Between the nose of a robotic mower and its right front wheel, a grey trim fin is to fill the gap ahead of the suspension's bracket. Twigs and hands will knock it, and it stays in the sun.

It is fixed against the flat underside of the bracket. In that plane, x runs rearward from a line 2 mm behind the front axle and y outward from the centre plane; two M3 threads wait at (−40, 58) and (−37, 75), for screws from below. The nose's flank passes y = 40 at x = −82 and y = 49 at x = −29. It belongs to a shell that is lowered on after the fin is in place, and whose lower edge, at y = 41 and y = 52 there, must pass the fin. A post 9 mm across comes down from the bracket at (−29, 90) and must be cleared. The wheel sweeps the space beyond y = 133. 20,000 a year.

Twigs and hands call for a plastic that is hard to break: polycarbonate, here grey, and injection moulded. It must be a UV-stabilised grade, since the plain one turns brittle in the sun.

The fin is a flat plate 3.4 mm thick, so it lies against the bracket without a step and needs no slides. Its inner edge follows the nose at 3 to 4 mm, which leaves 1 to 3 mm for the shell's lower edge to pass. Its outer corner ends at y = 120, well clear of the wheel. The rear edge has a notch forward to x = −36.5 that goes round the post.

Both screws sit near the rear edge, under the bracket, in plain 3.4 mm holes. The 0.4 mm of play takes up the casting's tolerance and keeps the plastic from being strained at the holes, where polycarbonate would craze. The front part stands free.

A recess 1 mm deep on the upper side leaves a raised border round the fin. All corners of the outline are rounded, for hands and for the flow of the melt.

The model, in CadQuery:

```python
"""Right nose fin."""

from math import radians, sin, tan
import cadquery as cq

NOSE_FIN_SCREWS = [(-40, 58), (-37, 75)]


def outline(points, z, inset=0):
    """A closed wire through counterclockwise (x, y, corner radius), with its sides moved in by the inset."""
    spots, corners, edges = [cq.Vector(x, y, z) for x, y, _ in points], [], []
    for k, (spot, (_, _, radius)) in enumerate(zip(spots, points)):
        back = (spots[k - 1] - spot).normalized()
        on = (spots[(k + 1) % len(spots)] - spot).normalized()
        half, middle = back.getAngle(on) / 2, (back + on).normalized()
        shift = inset if on.cross(back).z > 0 else -inset
        tip = spot + middle * (shift / sin(half))
        corners.append((
            tip + back * (radius / tan(half)),
            tip + middle * (radius / sin(half) - radius),
            tip + on * (radius / tan(half)),
        ))
    for corner, following in zip(corners, corners[1:] + corners[:1]):
        edges.append(cq.Edge.makeThreePointArc(*corner))
        edges.append(cq.Edge.makeLine(corner[-1], following[0]))
    return cq.Wire.assembleEdges(edges)


def drafted(points, z0, z1, angle=1):
    """An outline at z0, drawn to z1 and narrowing by the draft angle."""
    inset = abs(z1 - z0) * tan(radians(angle))
    return cq.Workplane(obj=cq.Solid.makeLoft([outline(points, z0), outline(points, z1, inset)], True))


def make_nose_fin_right():
    plan = [(-82, 44, 3), (-29, 53, 3), (-29, 79, 2), (-36.5, 84, 2), (-36.5, 100, 2), (-22, 122, 3), (-64, 111, 6)]
    pocket = [(-77, 48.5, 1), (-45, 54, 1), (-43, 102, 2), (-35, 114.5, 1), (-61.5, 107.5, 3)]
    screws = cq.Workplane("XY", origin=(0, 0, -4)).pushPoints(NOSE_FIN_SCREWS).circle(3.4 / 2).extrude(5)
    return drafted(plan, -3.4, 0, 2).cut(drafted(pocket, 0.1, -1, 20)).cut(screws)


result = make_nose_fin_right()
```
